The polished tip of a fibre plug must stay clean and untouched until a fitter uses it. Design the cap. Its datum is the front face of the plug's inner frame; minus means ahead of it.

1. The ceramic ferrule is 2.499 mm across. Its tip is polished at a slant of 8° and is about 1.7 mm across, with its centre at -1.9 mm and its foremost edge at -2.0 mm. The ferrule reaches full diameter at -1.2 mm.
2. Around the ferrule is a round recess, 4.8 mm across and 5.5 mm deep. Its floor is solid outside a 3 mm hole.
3. Nothing may touch the tip, however hard the cap is pushed on. The ferrule is sprung and can't serve as a stop.
4. Bare fingers pull the cap off and put it back.
5. It must not shed grit or scratch the ferrule, and it stays on from -40 to +85 °C.

Annual need: 1,650,000, at the lowest cost.

A soft plastic that stretches over the ferrule without scratching it, and costs little, is LDPE. The cap is one injection moulding, parted behind its head.

It grips the ferrule, because the recess around it gives no hold. The bore is 2.6 mm for most of its length, then narrows over 0.6 mm to 2.3 mm, 0.2 mm tight on the ferrule. The grip acts on about 1.2 mm of full diameter, so the cap pulls off by hand.

The cap's open end is 4.2 mm across and lands on the recess floor at 5.5 mm. That is the stop, so the spring behind the ferrule doesn't matter. The blind end of the bore is at -2.9 mm, which keeps it 0.9 mm from the polished tip.

Outside, the body drafts up to 4.35 mm and stays clear of the recess. The head is 5 mm across and 1.3 mm long, a rim for the fingernails, with a rounded front edge. A 0.15 mm chamfer at the mouth leads the ferrule in.

The part in CadQuery (millimetres):

```python
"""Dust cap."""

from math import radians, tan
import cadquery as cq

DRAFT = 0.5
NOSE_DEPTH = 5.5
CHAMFER = 0.15
CAP_D, CAP_Z, HEAD_D, HEAD_L, HEAD_R = 4.2, -4.2, 5, 1.3, 0.7
CAP_END = NOSE_DEPTH  # it stops on the frame's wall, 0.9 clear of the polished tip
CAP_BORE, RING_D, RING_Z, RING_LEAD = 2.6, 2.3, 0, 0.6  # a ring 0.2 tight grips the ferrule


def turned(*corners):
    """A round body about z from the (diameter, z) corners of its half section."""
    return (
        cq.Workplane("XZ")
        .polyline([(d / 2, z) for d, z in corners])
        .close()
        .revolve(360, (0, 0, 0), (0, 1, 0))
    )


def widened(size, length):
    """A size after that length of draft on both sides."""
    return size + 2 * length * tan(radians(DRAFT))


head = CAP_Z + HEAD_L
cap = turned((0, CAP_Z), (HEAD_D, CAP_Z), (HEAD_D, head), (widened(CAP_D, CAP_END - head), head), (CAP_D, CAP_END),
             (CAP_BORE, CAP_END), (CAP_BORE, RING_Z + RING_LEAD), (RING_D, RING_Z), (RING_D, head), (0, head))
cap = cap.faces("<Z").edges().fillet(HEAD_R)
cap = cap.faces(">Z").edges(cq.selectors.RadiusNthSelector(0)).chamfer(CHAMFER)

result = cap
```
